This piece closes the left end of a sampler's hollow beam and stops its carriage. The origin is the lower front corner of the beam's end face, with x to the right, y rearward and z up. The profile is 106 mm deep and 92 high, with M4 threads at (y, z) = (5.5, 6), (100.5, 6) and (84.5, 58). The carriage runs between y = 34 and 102, above z = 69. At the end of its travel it stands at x = -1 and there meets a foam buffer, 12 mm across and 12 long, centred at (49, 85). It brings 0.6 J and may go 6.5 mm further. A cover sheet lies on top and needs 2.9 mm tapping screws at x = -11.5, y = 12, 34, 74 and 96. A sensor lead loops out to x = -9 near y = 70, below z = 75. Hands touch the outside. At most 25 mm may be added to the beam's length; 150 a year.

The buffer sets the length. Its free end must lie at x = -1, so its back is at x = -13, and 4 mm of wall behind it make the cap 17 mm long. Stopping 0.6 J in about 5.5 mm means some 110 N on average and perhaps twice that at the peak. The wall passes this on to the three M4 screws, but not evenly. The buffer lies 27 mm above the highest of them, so the cap tips on its lower rear corner, and without help from the cover that screw takes about 320 N at a peak of 220 N. Under its head that is 14 MPa, which PA12 bears.

The pocket for the buffer is 16 mm wide, because foam swells as it is squeezed. Above z = 65 the cap is recessed 7.5 mm, which is the carriage's 1 mm plus its 6.5 mm of overrun. Lower down it is hollowed to 13 mm, which gives the sensor's lead its loop and saves powder.

The screw heads sit in counterbores 6 mm deep, and four 2.4 mm pilot holes take the cover's screws. The outer upright corners are rounded to 5 mm for hands.

With so many depths in one piece and 150 a year, I print it in PA12 and paint it.

The model, in build123d:

```python
"""Left beam cap. x = 0 is the face that meets the beam."""

from build123d import *

DOWN = (0, 0, -1)
CUT = Mode.SUBTRACT
CLEAR = {3: 3.4, 4: 4.5, 5: 5.5, 6: 6.6}
SINK = {3: 6.5, 4: 8, 5: 9.5, 6: 11}  # counterbores for cap screws
PAD_D = 12
PAD_L = 12
OVERRUN = 6.5  # the carriage is free for so much past the touch of its buffer, which stops 0.6 J in 5.5
BEAM_D = 106
BEAM_H = 92
CAP_L = 17
CAP_RECESS = 1 + OVERRUN
BEAM_WALL = 3
RAIL_SEAT = 66
BEAM_PORTS = [(5.5, 6), (BEAM_D - 5.5, 6), (84.5, 58)]
X_PAD = (49, 85)
LANE = (90, BEAM_D - BEAM_WALL)
COVER_Y = (12, 34, 74, 96)
COVER_SCREW = 11.5


def seat(point, normal, x_dir=None):
    """The place of a part whose z axis points along normal."""
    return Plane(point, x_dir=x_dir, z_dir=normal).location


def block(x0, x1, y0, y1, z0, z1, r=0, mode=Mode.ADD):
    with BuildSketch(Plane.XY.offset(z0)) as plan:
        with Locations(((x0 + x1) / 2, (y0 + y1) / 2)):
            RectangleRounded(x1 - x0, y1 - y0, r) if r else Rectangle(x1 - x0, y1 - y0)
    extrude(plan.sketch, z1 - z0, mode=mode)


def pin(points, way, d, length, mode=Mode.ADD):
    with Locations(*[seat(p, way) for p in points]):
        Cylinder(d / 2, length, align=(Align.CENTER, Align.CENTER, Align.MIN), mode=mode)


def drill(points, way, d, depth):
    pin(points, way, d, depth, CUT)


def counterbore(points, way, d, depth, head_depth):
    drill(points, way, CLEAR[d], depth)
    drill(points, way, SINK[d], head_depth)


side = -1

def span(a, b):
    return sorted((side * a, side * b))

with BuildPart() as part:
    block(*span(0, CAP_L), 0, BEAM_D, 0, BEAM_H)
    fillet(part.edges().filter_by(Axis.Z).group_by(Axis.X)[-(side > 0)], 5)
    block(*span(0, CAP_L - 4), 11, BEAM_PORTS[2][0] - 5.5, 4, BEAM_H - 14, mode=CUT)
    block(*span(0, CAP_L - 4), LANE[0], BEAM_D - 4, 14, BEAM_H - 14, mode=CUT)
    block(*span(0, PAD_L + 1), X_PAD[0] - PAD_D / 2 - 2, X_PAD[0] + PAD_D / 2 + 2, BEAM_H - 14, BEAM_H, mode=CUT)  # the buffer swells into this
    block(*span(0, CAP_RECESS), BEAM_WALL, BEAM_D - BEAM_WALL, RAIL_SEAT - 1, BEAM_H, mode=CUT)
    counterbore([(side * CAP_L, y, z) for y, z in BEAM_PORTS], (-side, 0, 0), 4, CAP_L, 6)
    drill([(side * COVER_SCREW, y, BEAM_H) for y in COVER_Y], DOWN, 2.4, 10)

result = part.part
```
